We need the link that ties a toy loader's rocker to its deck. It should pass for a hydraulic ram.

The two pivots are 84.5 mm apart. At the rocker, two 4 mm pegs face each other in a 4.8 mm slot, with 1.6 mm between their tips; the cheeks spring apart to let the link in. At the deck, two lugs stand 2.4 to 5.6 mm from the middle plane. Each has a 4.2 mm bore, and a keyway 3.1 mm wide that enters from straight above and reaches 4.4 mm from the middle.

In work the link points forward from the deck, between 3 and 59 degrees above level. It must not come out there. Lifting the toy by its fork pulls the link with 50 N; the payload pushes it with less than 5 N. 100,000 a year.

A flat ABS moulding, parted on its middle plane, gives both ends and the look of a ram without slides. At the rocker it has an eye 4.2 mm thick with a 4.2 mm hole, which leaves 0.3 mm to each cheek.

At the deck it carries two pegs of its own, 4 mm round with flats 2.8 apart, which reach 4.2 mm from the middle. The flats lie at 30 degrees to the link. They pass the keyways only when the link stands 60 degrees above the rearward line. Working positions stay some 60 degrees away from that, so the link is swung into place and can't drop out.

Between the ends it imitates blade, rod and barrel, with two collars and a hose fitting. In tension the eye has 1.7 x 4.2 mm on each side of the hole: 50 N on 14 mm² is 3.6 MPa. The weakest place is the root of the pegs. Each takes 25 N, some 1.2 mm out from the link's face: 30 N mm on a section modulus of 4.4 mm³ is about 7 MPa in bending, where ABS bears some 40. Shallow pockets keep the blade from sinking.

The model, in CadQuery:

```python
"""Tilt link. Shaped like a ram: blade, rod, barrel with two collars, and a hose fitting."""

import math
import cadquery as cq

DRAFT = 1.0
ANCHOR = (42, 92)
ROCKER_TOP = (-28.5, 138.5)
CLEVIS_Y = (2.4, 5.6)
LINK_T = 4.2
LINK_R = 3.8
PIVOT_D = 4
PIVOT_RUN = 4.2
KEY_FLATS = 2.8
KEY_WALL = 1.2
KEY_SKEW = 30


def rounded(width, height, radius):
    return cq.Sketch().rect(width, height).vertices().fillet(radius)


def eye(x):
    """A round, drafted end of the link, above z = 0."""
    return (
        cq.Workplane("XY", origin=(x, 0, 0))
        .circle(LINK_R)
        .extrude(LINK_T / 2, taper=DRAFT)
        .faces(">Z")
        .edges()
        .fillet(0.4)
    )


def keyed_peg(x, angle, start, end):
    """A pivot's peg with two flats, which lie at that angle in the sketch."""
    flats = (
        cq.Workplane("XY", origin=(x, 0, start))
        .transformed(rotate=(0, 0, angle))
        .rect(2 * PIVOT_D, KEY_FLATS)
        .extrude(end - start)
    )
    return (
        cq.Workplane("XY", origin=(x, 0, start))
        .circle(PIVOT_D / 2)
        .extrude(end - start)
        .faces(">Z")
        .edges()
        .fillet(0.3)
        .intersect(flats)
    )


def make_side(length, shank):
    """The upper half of a flat link along x, drafted from z = 0: an eye for the rocker at the origin, and a keyed peg at the far end."""
    return (
        cq.Workplane("XY")
        .polyline(shank)
        .close()
        .extrude(LINK_T / 2 - 0.2, taper=3)
        .faces(">Z")
        .edges()
        .fillet(0.8)
        .union(eye(0))
        .union(eye(length))
        .union(keyed_peg(length, KEY_SKEW, 1, CLEVIS_Y[1] - KEY_WALL - 0.2))
    )


TILT_L = math.dist(ROCKER_TOP, ANCHOR)

half = [(0, 3.2), (24, 3.2), (30, 2.2), (42, 2.2), (42.5, 3.2), (TILT_L - 9, 3.2), (TILT_L - 8, 2.2), (TILT_L, 2.2)]
side = make_side(TILT_L, [(x, -y) for x, y in half] + half[::-1])

# collars
for x in (42.6, TILT_L - 12):
    side = side.union(
        cq.Workplane("XY", origin=(x + 1, 0, 0)).placeSketch(rounded(2, 7.8, 0.6)).extrude(2.2, taper=3)
    )

# hose fitting
side = side.union(
    cq.Workplane("XY", origin=(TILT_L - 14.7, 3.7, 0)).placeSketch(rounded(2.6, 3.4, 1)).extrude(1.2, taper=3)
)

# pocket in the blade, narrowing downward
side = side.cut(
    cq.Workplane(cq.Plane((14.5, 0, 2.2), (1, 0, 0), (0, 0, -1)))
    .placeSketch(rounded(17, 3.4, 1.5))
    .extrude(1.4, taper=5)
)

pivot = cq.Workplane("XY").circle(PIVOT_RUN / 2).extrude(3, both=True)
link = side.union(side.mirror("XY")).cut(pivot)

result = link
```
